I need a gear for the sliding doors of a delivery robot. Two of them on one shaft lift a door by its two racks and keep it level. The shaft is 6 mm stainless steel with a flat 2.5 mm from its axis. The racks are acetal, module 1.5, 20 degrees, 6 mm wide, with their pitch line 19.9 mm from the shaft's axis; 0.4 mm of that is play for the door's float. Measured along the shaft from the rack's middle, there is 4.2 mm of room outward and 11 mm inward. A plate lies 22.5 mm from the axis. The gears are set on the shaft during assembly, when both racks are in mesh. A slipping clutch limits the torque to 1 N m. No grease, since bags pass nearby. 4,000 a year.

The pitch radius is 19.9 − 0.4 = 19.5 mm, which at module 1.5 means 26 teeth. The tips reach 21 mm and clear the plate by 1.5 mm. The full 1 N m puts 51 N on a tooth, about 16 MPa over the rack's 6 mm, so strength is no issue. Dry running decides the material: free-cutting brass runs well on acetal and hobs cleanly.

The teeth are 7 mm wide, to cover the 6 mm rack with some side play. A 16 mm hub extends inward, where the room is, and makes the gear 14 mm long. Its M4 set screw bears on the shaft's flat, so each gear can be slid into mesh and then fixed. The blank is turned and reamed in one chucking and hobbed on its bore, so teeth and bore run true. The bore's edge is countersunk to slip over the shaft.

CAD program (FreeCAD, mm):

```python
"""Door pinion. The outer face of its teeth lies on z = 0, the rack's middle on z = 3.5, and +z points inward."""

import math
import FreeCAD as App
import Part
from FreeCAD import Vector

SIDES = (-1, 1)
UP = Vector(0, 0, 1)


def polar(radius, angle):
    return Vector(radius * math.cos(math.radians(angle)), radius * math.sin(math.radians(angle)), 0)


MODULE = 1.5
PINION_TEETH = 26
BACKLASH = 0.1
PINION_W, PINION_L, PINION_HUB, SET_SCREW, SET_SCREW_Z = 7, 14, 16, (4, 5), 10.5
SHAFT_D = 6
X = Vector(1, 0, 0)


def gear_outline(teeth):
    """Involute teeth of 20 degrees, one of them on +x."""
    pressure, pitch = math.radians(20), MODULE * teeth / 2
    base, root, tip = pitch * math.cos(pressure), pitch - 1.25 * MODULE, pitch + MODULE

    def half(r):
        roll = math.acos(min(base / r, 1))
        thick = MODULE * math.pi / 2 - BACKLASH
        return math.degrees(thick / (2 * pitch) + math.tan(pressure) - pressure - math.tan(roll) + roll)

    edges, step = [], 360 / teeth
    for k in range(teeth):
        rise, fall = ([polar(r, k * step + side * half(r)) for r in (root, (root + tip) / 2, tip)] for side in SIDES)
        edges += [Part.Arc(*rise).toShape(),
                  Part.Arc(rise[2], polar(tip, k * step), fall[2]).toShape(),
                  Part.Arc(*fall[::-1]).toShape(),
                  Part.LineSegment(fall[0], polar(root, (k + 1) * step - half(root))).toShape()]
    return Part.Face(Part.Wire(edges))


pinion = gear_outline(PINION_TEETH).extrude(UP * PINION_W)
pinion = pinion.fuse(Part.makeCylinder(PINION_HUB / 2, PINION_L)).removeSplitter()

# Shaft bore with a 90 degree countersink
sink = SHAFT_D / 2 + 0.4
pinion = pinion.cut(Part.makeCylinder(SHAFT_D / 2, PINION_L + 2, Vector(0, 0, -1)))
pinion = pinion.cut(Part.makeCone(0, sink, sink, Vector(0, 0, PINION_L - sink)))

# Set screw hole, from the bore out through the hub
pinion = pinion.cut(Part.makeCylinder(SET_SCREW[0] / 2, PINION_HUB / 2 + 1, Vector(0, 0, SET_SCREW_Z), X))

result = pinion.removeSplitter()
Part.show(result)
```
